Above the mouth of a drive cage, a gap between the roof plate (top face at z = 110.5, front edge at y = 1) and the chassis at z = 116 has to be covered up to z = 114.5, and earthing springs have to be carried there. The piece fits under two side strips at z = 114.5, between whose bends 142 mm is free. Three spring strips, 24 x 5.3 mm, hang beneath it at x = 0 and ±35. Each sends up two fingers, 8 mm either side of its middle, from y = 7.5 to 23.5; they are 5 mm wide at the root. Carriers 108.3 mm high enter below and mustn't catch the roof plate's edge, whose underside is at z = 109.5. Once in place, the piece can be reached from below only through the bays, centred at x = ±17.5 and ±52.5. 20,000 a year.

An angle does both jobs: a top 27 mm deep that holds the springs, and a face that covers the gap, all but the last 1.5 mm under the chassis. It is 1 mm galvanised steel from a progressive die, and at 141.8 mm long the side strips' bends centre it within 0.1 mm a side.

The face comes down to z = 109.2, which is 0.3 mm below the roof plate, so a carrier's nose that passes under it can't catch the plate's edge. It is notched at the divider lines and near both ends. The bend above runs the full 141.8 mm, since nothing has to pass there. Cut away at the right end, from x = 63.5 to 70.9, it would leave the face at z = 112.5, 2 mm short of the 114.5 asked for, and a slot 7.4 mm long and 1 mm high open below the top.

Since only the bays give access from below, the rail is spot welded there. Four dimples, 3 mm deep with a flat 4 mm across, reach from the rail's underside at 113.5 down to the roof plate at 110.5. Six tapered windows leave 1.4 mm beside each finger, so the springs move without touching the rail.

CAD program (CadQuery, mm):

```python
"""Front rail."""

import cadquery as cq

T, R = 1, 1  # thickness, inside radius
BEND = R + T
SIDES = (-1, 1)
PITCH = 35
BAYS = [PITCH * (i - 1.5) for i in range(4)]
LINES = [-PITCH, 0, PITCH]
HEIGHT = 115.5  # over the top strips
ROOF = 109.5  # underside of the top plate
HOOD_X = 66.4
RAIL_X, RAIL_D, RAIL_Z, RAIL_TOP = 70.9, 27, 109.2, HEIGHT - T
NOTCH_W, HOOD_NOTCH_W = 16, 5.6
DIMPLE_Y, DIMPLE_D, DIMPLE_H = 14.5, 4, RAIL_TOP - ROOF - 2 * T
FINGER_X = 8
FINGER_Y = 7.5
FINGER_L = 13.5
FINGER_ROOT = 5
FINGER_TIP = 3.6
FINGER_GAP = 1.4
FINGER_LEAD = (2.5, -1.5)


def notch(body, xs, ys, zs):
    """Takes out what lies between two values of x, y and z."""
    size = [b - a for a, b in (xs, ys, zs)]
    return body.cut(cq.Workplane("XY", origin=(xs[0], ys[0], zs[0])).box(*size, centered=False))


def emboss(d, h, z):
    """Round dimples below z, with a flat end of diameter d on walls at 45 degrees."""
    cone = cq.Solid.makeCone(d / 2 + h, d / 2, h, cq.Vector(0, 0, 0), cq.Vector(0, 0, -1))
    return (
        cq.Workplane("XY", origin=(0, 0, z))
        .pushPoints([(x, DIMPLE_Y) for x in BAYS])
        .eachpoint(lambda loc: cone.moved(loc), True)
    )


def finger_outline(gap):
    root, tip, end = FINGER_ROOT / 2 + gap, FINGER_TIP / 2 + gap, FINGER_L + FINGER_LEAD[0] + T
    return [(-root, 0), (root, 0), (tip, end), (-tip, end)]


rail = (
    cq.Workplane("YZ")
    .moveTo(RAIL_D, RAIL_TOP)
    .lineTo(BEND, RAIL_TOP)
    .tangentArcPoint((0, RAIL_TOP - BEND), relative=False)
    .lineTo(0, RAIL_Z)
    .lineTo(T, RAIL_Z)
    .lineTo(T, RAIL_TOP - BEND)
    .tangentArcPoint((BEND, RAIL_TOP - T), relative=False)
    .lineTo(RAIL_D, RAIL_TOP - T)
    .close()
    .extrude(RAIL_X, both=True)
)
for x, w in [(x, NOTCH_W) for x in LINES] + [(-HOOD_X, HOOD_NOTCH_W), (HOOD_X, HOOD_NOTCH_W)]:
    rail = notch(rail, (x - w / 2, x + w / 2), (0, T), (RAIL_Z, ROOF + T))

# Dimples, spot welded to the top plate
rail = rail.union(emboss(DIMPLE_D, DIMPLE_H, RAIL_TOP - T)).cut(emboss(DIMPLE_D, DIMPLE_H, RAIL_TOP))

# windows for the fingers
for x in LINES:
    for side in SIDES:
        window = (
            cq.Workplane("XY", origin=(x + side * FINGER_X, FINGER_Y, RAIL_TOP - T))
            .polyline(finger_outline(FINGER_GAP))
            .close()
            .extrude(T)
        )
        rail = rail.cut(window)

result = rail
```
